Two-pole terminal body for a 690 V transformer, 180,000 a year, set in rows at 15 mm pitch. Datum: foot of its front face (y = z = 0); poles at x ±3.75.

- Support: a blade, 2 mm thick, y = 23 to 25, z = 4 to 14. It is 61.6 mm long; in a row of five the outer pole of each end body stands past it. Behind it the carrier has pockets at 7.5 mm pitch, 6.4 mm wide and open upward, with a wall at y = 28.2. The body goes on from above and stays there without loose fixings; varnish adds 0.075 mm a face.
- Bar: 1 mm thick and 3.2 wide. Arm at z = 15 to 16 from y = 6.1; leg at y = 14.4 to 15.4, with wings 5.4 wide at z = 9.5 to 13.7; solder tag at z = 7. Inserted from below.
- Cage: 5.4 x 7 mm, centred on y = 9.5, moving between z = 10 and 22.05.
- M3 screw: head 4.7 x 2.1 mm, underside at z = 23.5, inserted from above. It must stay captive and takes 100 N from the screwdriver.

Wires up to 4 mm² enter from the front, under the bar. No finger may reach live metal. It must not feed a flame.

The body needs snap arms and flame resistance, so I mould it in flame-retardant PA6. Cage pockets and lead channels open downward to the core; slides form the funnels and the arms.

Funnels narrow from 4.4 x 8.5 to 3.6 x 3.7 mm and lead the wire under the bar. The screw head rests on a step between a 5 mm and a 3.3 mm bore. With its rounded edge it bears on about 4.6 mm², so 100 N gives 22 MPa. After assembly the collar's rim is hot-formed into a lip with a 4 mm opening, which keeps the screw in. Two pads a pole are pressed under the bar's wings the same way.

Each pole has an arm, 5.9 mm wide, with a 0.6 mm barb. The barb sits 0.45 mm below the blade, which leaves room for varnish. A rib stiffens the arm. In a row of five, the outer arm of each end body hangs free. There 100 N on the outer screw acts 3 mm past the blade; the body's foot takes these 300 Nmm against its neighbour, 11.5 mm below the blade's top, with 26 N. The same push acts 13.5 mm in front of the blade, and these 1350 Nmm weigh more: they press the body's back on the blade's lower edge, and the root of the one arm behind the blade on its upper edge, 10 mm apart, with about 135 N each. The root's strength is still open: push the outer screw of a moulded end body with 100 N, in a row of five on its carrier.

The body is 14.9 mm wide. A panel stands out 0.4 mm on the left and is sunk on the right, so neighbours key together.

The model, in build123d:

```python
"""Terminal housing."""

from math import radians, tan
from build123d import *

DRAFT = 0.5
BOBBIN_H = 47.8  # top of the bobbin that bears the carrier; this, BLADE_Z and BLADE_TOP count from the bobbin's underside, which lies at z = -50.5 here
PITCH = 7.5  # of the terminals and of the carrier's pockets
BLADE_T = 2
BLADE_Z = 54.5
BLADE_TOP = 64.5
HOUSING_W, HOUSING_D, HOUSING_H, SHOULDER_Z = 14.9, 23, 28, 23
SKIRT_T, BODY_Z, EAVES_Y, EAVES_Z = 1.3, 2.5, 26.7, 25.5
EAVES_LIP, EAVES_HOLE, EAVES_HOLE_Y = 0.8, 1.8, 24.4
SCREW_Y, COLLAR_D, CHEEK_Y = 9.5, 6.4, 8.5
BODY_X, PANEL_T = 0.3, 0.4  # the side panel stands out on the left and is sunk on the right, so that each housing keys into the next
PANEL_BACK, PANEL_FRONT = 20.5, [(1, SHOULDER_Z + 1), (1, 12.7), (6.5, 8.2), (6.5, 0)]
PANEL_PLAY = 0.05
MOUTH_W, MOUTH_H, MOUTH_Z = 4.4, 8.5, 13.25
THROAT_W, THROAT_H, FUNNEL_L = 3.6, 3.7, 5
ARM_W, ARM_ROOT, ARM_TOP, ARM_TIP, BARB = 5.9, 14, 16.6, 2, 0.6
BARB_LAND, BARB_PLAY, ROOT_PLAY = 0.25, 0.45, 0.25  # room for draft and varnish, under the blade and at the arm's stiff root
ARM_RIB_W, ARM_RIB_H, ARM_RIB_TIP = 4.5, 1.3, 0.2  # stiffens the arm, and keeps the housing from tipping back
CHANNEL_W, CHANNEL_Z = 5.6, 7.5
POCKET_W, POCKET_L, POCKET_Z = 6, 7.7, 22.2
NECK_W, NECK_Y, LEG_SLOT, BAR_PLAY, HOLLOW_Y, WALL = 3.9, 12.9, 1.45, 0.3, 16.8, 1.3
STAKE_W, STAKE_L = 1.2, 2.5  # two pads a pole, hot-formed under the wings of the bar
HEAD_BORE, SHANK_BORE = 5, 3.3  # the step between them takes the screwdriver's push
DRIVER_BORE, LIP_T, RIM_H = 4, 1.5, 0.9  # a rim on the collar, hot-formed into a lip that keeps the screw
MARKER_W, MARKER_L, MARKER_DEPTH = 5.2, 3.8, 4.3  # pocket for a marker tag
CAGE_L = 7
BAR_T = 1
BAR_Z = 15
LEG_Y = 14.9
LEG_Z = 9.5
LEG_TOP = 13.7
SCREW_L = 7.5
THROAT_Z, HEAD_Z = BAR_Z - THROAT_H / 2, BAR_Z + BAR_T + SCREW_L


def span(x0, x1, y0, y1):
    """Corners of a rectangle."""
    return [(x0, y0), (x1, y0), (x1, y1), (x0, y1)]


def outline(points):
    """Face inside these corners, whichever way round they run."""
    face = Face(Wire.make_polygon(points))
    return face if face.normal_at().Z > 0 else -face


def drafted(sketch, plane, depth, angle=DRAFT):
    """Body that narrows by the draft as it leaves the plane."""
    with BuildPart(mode=Mode.PRIVATE) as body:
        extrude(sketch.sketch, depth, taper=angle)
    return plane * body.part


def downward(z):
    return Plane((0, 0, z), (-1, 0, 0), (0, 0, -1))


def housing_entries():
    """The funnels for the wires."""
    with BuildPart(mode=Mode.PRIVATE) as entry:
        for y, z, width, height, corner in ((0, MOUTH_Z, MOUTH_W, MOUTH_H, 0.1), (FUNNEL_L, THROAT_Z, THROAT_W, THROAT_H, 1)):
            with BuildSketch(Plane.XZ.offset(-y)), Locations((PITCH / 2, z)):
                RectangleRounded(width, height, corner)
        loft(ruled=True)
        extrude(entry.faces().sort_by(Axis.Y)[-1], SCREW_Y - CAGE_L / 2 - FUNNEL_L)
        mirror(about=Plane.YZ)
    return entry.part


def housing_pockets():
    """From below: lead channel, cage pocket, neck and slot for the bar, and the hollow behind them."""
    rear, roof = LEG_Y + LEG_SLOT / 2, HOUSING_H - WALL
    with BuildPart(mode=Mode.PRIVATE) as pockets:
        for width, y0, y1, top in ((CHANNEL_W, SKIRT_T, HOUSING_D + 0.5, CHANNEL_Z),
                                   (POCKET_W, SCREW_Y - POCKET_L / 2, SCREW_Y + POCKET_L / 2, POCKET_Z),
                                   (NECK_W, NECK_Y, rear, roof),
                                   (POCKET_W, LEG_Y - LEG_SLOT / 2, rear, LEG_TOP + BAR_PLAY),
                                   (CHANNEL_W, HOLLOW_Y, HOUSING_D - WALL, roof)):
            with BuildSketch(), Locations((PITCH / 2, 0)):
                add(outline(span(-width / 2, width / 2, y0, y1)))
            extrude(amount=top, taper=DRAFT)
        mirror(about=Plane.YZ)
    return pockets.part


def housing_recess():
    """Left half of the room under the eaves, and of the gap in front of the barbed arms, which spring on the blade's lower edge."""
    back, half, fall = HOUSING_D, HOUSING_W / 2 + PANEL_T, tan(radians(DRAFT))
    front, arm = back + (BLADE_TOP - BOBBIN_H - half / 2) * fall, back + BLADE_T + half / 2 * fall
    barb_z, spread = ARM_ROOT - (BLADE_TOP - BLADE_Z) - BARB_PLAY, (BLADE_TOP - BLADE_Z) * fall
    with BuildSketch(mode=Mode.PRIVATE) as recess:
        add(outline(span(back, EAVES_Y + 1, ARM_TOP, EAVES_Z - EAVES_LIP)))
        add(outline(span(back, EAVES_Y - EAVES_LIP, ARM_TOP, EAVES_Z)))
        add(outline([(front, ARM_ROOT), (front - spread, BODY_Z + 1), (back - 1, BODY_Z), (back - 1, 0), (arm + 0.4, 0), (arm + 0.4, ARM_TIP),
                     (arm + spread - BARB, barb_z - BARB_LAND), (arm + spread - BARB, barb_z), (arm + spread, barb_z), (arm + ROOT_PLAY, ARM_ROOT)]))
    return drafted(recess, Plane.YZ.offset(-half), half)


staked = True

with BuildPart() as housing:
    with BuildSketch(Plane.YZ.offset(BODY_X)) as profile:
        add(outline([(0, 0), (SKIRT_T, 0), (SCREW_Y, BODY_Z), (HOUSING_D, BODY_Z), (HOUSING_D, ARM_TIP), (EAVES_Y - 0.3, ARM_TIP),
                     (EAVES_Y, ARM_TOP), (EAVES_Y, HOUSING_H), (CHEEK_Y + 0.1, HOUSING_H), (CHEEK_Y, SHOULDER_Z), (0, SHOULDER_Z)]))
        fillet(profile.vertices().group_by(Axis.X)[0].sort_by(Axis.Y)[0], 1)
    extrude(amount=HOUSING_W / 2, both=True)
    for side, play, mode in ((-1, 0, Mode.ADD), (1, PANEL_PLAY, Mode.SUBTRACT)):
        with BuildSketch(Plane.YZ.offset(BODY_X + side * HOUSING_W / 2)):
            add(outline([*[(y - play, z) for y, z in PANEL_FRONT], (PANEL_BACK + play, 0), (PANEL_BACK + play, EAVES_Z - play),
                         (EAVES_Y, EAVES_Z - play), (EAVES_Y, HOUSING_H), (CHEEK_Y, HOUSING_H)]))
            add(profile.sketch_local, mode=Mode.INTERSECT)
        extrude(amount=PANEL_T, dir=(-1, 0, 0), mode=mode)
    # Eaves with a lip and a hole at each pole, and two arms that snap over the carrier's blade
    add([housing_recess(), housing_recess().mirror(Plane.YZ)], mode=Mode.SUBTRACT)
    with BuildSketch(mode=Mode.PRIVATE) as holes, Locations((0, EAVES_HOLE_Y)), GridLocations(PITCH, 0, 2, 1):
        Circle(EAVES_HOLE / 2)
    add(drafted(holes, downward(HOUSING_H), HOUSING_H - EAVES_Z + EAVES_LIP, 1), mode=Mode.SUBTRACT)
    with BuildSketch(), Locations((0, HOUSING_D + 1)), GridLocations(PITCH, 0, 3, 1):
        Rectangle(PITCH - ARM_W, EAVES_Y - HOUSING_D, align=(Align.CENTER, Align.MIN))
    extrude(amount=ARM_ROOT, taper=DRAFT, mode=Mode.SUBTRACT)
    with BuildSketch(Plane.YZ.offset(-PITCH / 2), Plane.YZ.offset(PITCH / 2)):
        add(outline([(EAVES_Y - 0.5, ARM_TIP), (EAVES_Y + ARM_RIB_TIP, ARM_TIP), (EAVES_Y + ARM_RIB_H, ARM_ROOT),
                     (EAVES_Y + ARM_RIB_H + 0.1, ARM_TOP), (EAVES_Y - 0.5, ARM_TOP)]))
    extrude(amount=ARM_RIB_W / 2, both=True)
    # Screw collars and marker pockets
    with BuildSketch(mode=Mode.PRIVATE) as notch:
        add(outline(span(-PITCH / 4, PITCH / 4, CHEEK_Y - 1, SCREW_Y + COLLAR_D / 2 - 1)))
    add(drafted(notch, downward(HOUSING_H), HOUSING_H - SHOULDER_Z, 1), mode=Mode.SUBTRACT)
    with BuildSketch(Plane.XY.offset(SHOULDER_Z)), Locations((0, SCREW_Y)), GridLocations(PITCH, 0, 2, 1):
        Circle(COLLAR_D / 2)
    extrude(amount=HOUSING_H - SHOULDER_Z, taper=DRAFT)
    with BuildSketch(mode=Mode.PRIVATE) as markers, Locations((0, SKIRT_T + MARKER_L / 2)), GridLocations(PITCH, 0, 2, 1):
        RectangleRounded(MARKER_W, MARKER_L, 0.5)
    add(drafted(markers, downward(SHOULDER_Z), MARKER_DEPTH, 1), mode=Mode.SUBTRACT)
    add(housing_pockets(), mode=Mode.SUBTRACT)
    add(housing_entries(), mode=Mode.SUBTRACT)
    with BuildSketch(mode=Mode.PRIVATE) as wells, Locations((0, SCREW_Y)), GridLocations(PITCH, 0, 2, 1):
        Circle(HEAD_BORE / 2)
    add(drafted(wells, downward(HOUSING_H), HOUSING_H - HEAD_Z), mode=Mode.SUBTRACT)
    with Locations((0, SCREW_Y, HEAD_Z)), GridLocations(PITCH, 0, 2, 1):
        Hole(SHANK_BORE / 2, HEAD_Z - POCKET_Z)
    with BuildSketch(Plane.XY.offset(HOUSING_H)), Locations((0, SCREW_Y)), GridLocations(PITCH, 0, 2, 1):
        Circle(COLLAR_D / 2 - 0.05)
        Circle((DRIVER_BORE if staked else HEAD_BORE) / 2, mode=Mode.SUBTRACT)
    extrude(amount=-LIP_T if staked else RIM_H)
    # The pads hang behind the bar's slot until they are pressed into it
    with BuildSketch(Plane.XY.offset(CHANNEL_Z)), GridLocations(PITCH, 0, 2, 1), GridLocations(POCKET_W - STAKE_W, 0, 2, 1):
        with Locations((0, LEG_Y if staked else (LEG_Y + LEG_SLOT / 2 + HOLLOW_Y) / 2)):
            Rectangle(STAKE_W, LEG_SLOT if staked else HOLLOW_Y - LEG_Y - LEG_SLOT / 2)
    extrude(amount=LEG_Z - CHANNEL_Z if staked else -STAKE_L, taper=0 if staked else DRAFT)

result = housing.part
```
